In a light swivel caster, this piece holds the lower ring of balls up against the turning fork. It stays still, riveted under the top plate.

Measured from the swivel axis and down from the face where it meets the plate:

- Balls: 20 of 4.76 mm at 15.6 mm radius, centres 4.1 mm down. When the wheel strikes a strip they press down on one side with 195 N.
- Fork: its 28 mm central hole lies between 0 and 2.2 mm down; outside the balls its underside reaches 3.3 mm down, and its skirt begins at 24 mm radius.
- Kingpin: 7 mm shank; its riveted tail is 10.5 mm across and 2.5 mm high and bears on this piece from below.
- Wheel: 65 mm diameter, axle 42.2 mm down and 20 mm off the axis.
- Keep 1 mm from fork and wheel. The balls' play is set at riveting.
- 400,000 a year, indoors.

The piece has to go down through the fork's hole and spread out beneath the balls, all above the wheel. That makes it a dished pressing: DC01 steel, 1.9 mm thick, blanked, drawn, coined, pierced and zinc plated.

A flat seat meets the plate. From it a steep 75° wall passes the fork's hole with about 1.5 mm to spare and leads to the ball groove, whose floor is 6.5 mm down. The groove's 2.5 mm radius fits the balls closely. Beyond it a lip rises at 40° to a diameter of 37 mm, so the balls can't roll out. The tool can press on this rim after riveting and so set the play.

The lowest point is 8.4 mm down, which leaves 1.5 mm above the wheel. The kingpin's tail hides in the hollow under the seat. The hole is 7.2 mm for the 7 mm shank.

The model, in CadQuery:

```python
"""Retaining cup. Origin: the top of the seat, where the plate bears."""

from math import cos, radians, sin, tan
import cadquery as cq

CASTER_H = 80
TRAIL = 20
SHEET_T = 1.9  # plate, fork and cup: 14 gauge
RIVET_PLAY = 0.2
BALL_D = 4.76
GROOVE_R = 2.5
UPPER_R = TRAIL  # the upper ring passes right over the axle
RACE_PLAY = 0.1  # the riveting tool presses the cup's rim on to the balls, and it springs back so far
RACE_SLOPE = 40
GROOVE_MID = GROOVE_R + SHEET_T / 2
LOWER_R = UPPER_R - 2 * GROOVE_MID * sin(radians(RACE_SLOPE))
RACE_RISE = 2 * GROOVE_MID * (1 - cos(radians(RACE_SLOPE)))
DISH_DEPTH = 3.4
CUP_D, CUP_SLOPE, CUP_LIP_SLOPE = 37, 75, 40
PIN_D = 7
PLATE_Z = CASTER_H - SHEET_T  # underside of the flange, and top of the upper balls
CROWN_Z = PLATE_Z - BALL_D  # floor of the fork's upper groove
SEAT_Z = PLATE_Z - DISH_DEPTH  # where plate and cup meet
LOWER_Z = CROWN_Z + RACE_RISE - SHEET_T - RACE_PLAY - BALL_D / 2  # the lower balls lie in the cup
CUP_DEPTH = SEAT_Z - LOWER_Z + BALL_D / 2


def polar(centre, r, angle):
    """The point at radius r and angle (degrees) about centre."""
    return (centre[0] + r * cos(radians(angle)), centre[1] + r * sin(radians(angle)))


def at_rim(point):
    """Where the lip's slope, followed from point, meets the rim."""
    return (CUP_D / 2, point[1] + (CUP_D / 2 - point[0]) * tan(radians(CUP_LIP_SLOPE)))


cone = (CUP_DEPTH - 2 * GROOVE_MID * (1 - cos(radians(CUP_SLOPE)))) / sin(radians(CUP_SLOPE))
seat_r = LOWER_R - 2 * GROOVE_MID * sin(radians(CUP_SLOPE)) - cone * cos(radians(CUP_SLOPE))
bore_r = (PIN_D + RIVET_PLAY) / 2
outer_r = GROOVE_R + SHEET_T

# centres of the bend below the seat and of the ball groove
bend = (seat_r, -SHEET_T / 2 - GROOVE_MID)
groove = (LOWER_R, -SHEET_T / 2 - CUP_DEPTH + GROOVE_MID)

bend_mid, bend_end = 90 - CUP_SLOPE / 2, 90 - CUP_SLOPE
groove_start, groove_end = -90 - CUP_SLOPE, -90 + CUP_LIP_SLOPE
groove_mid = (groove_start + groove_end) / 2

lip_top = polar(groove, GROOVE_R, groove_end)
lip_under = polar(groove, outer_r, groove_end)

result = (
    cq.Workplane("XZ")
    # upper face, from the bore to the rim
    .moveTo(bore_r, 0)
    .lineTo(seat_r, 0)
    .threePointArc(polar(bend, outer_r, bend_mid), polar(bend, outer_r, bend_end))
    .lineTo(*polar(groove, GROOVE_R, groove_start))
    .threePointArc(polar(groove, GROOVE_R, groove_mid), lip_top)
    .lineTo(*at_rim(lip_top))
    # underside, back to the bore
    .lineTo(*at_rim(lip_under))
    .lineTo(*lip_under)
    .threePointArc(polar(groove, outer_r, groove_mid), polar(groove, outer_r, groove_start))
    .lineTo(*polar(bend, GROOVE_R, bend_end))
    .threePointArc(polar(bend, GROOVE_R, bend_mid), (seat_r, -SHEET_T))
    .lineTo(bore_r, -SHEET_T)
    .close()
    .revolve(360, (0, 0, 0), (0, 1, 0))
)
```
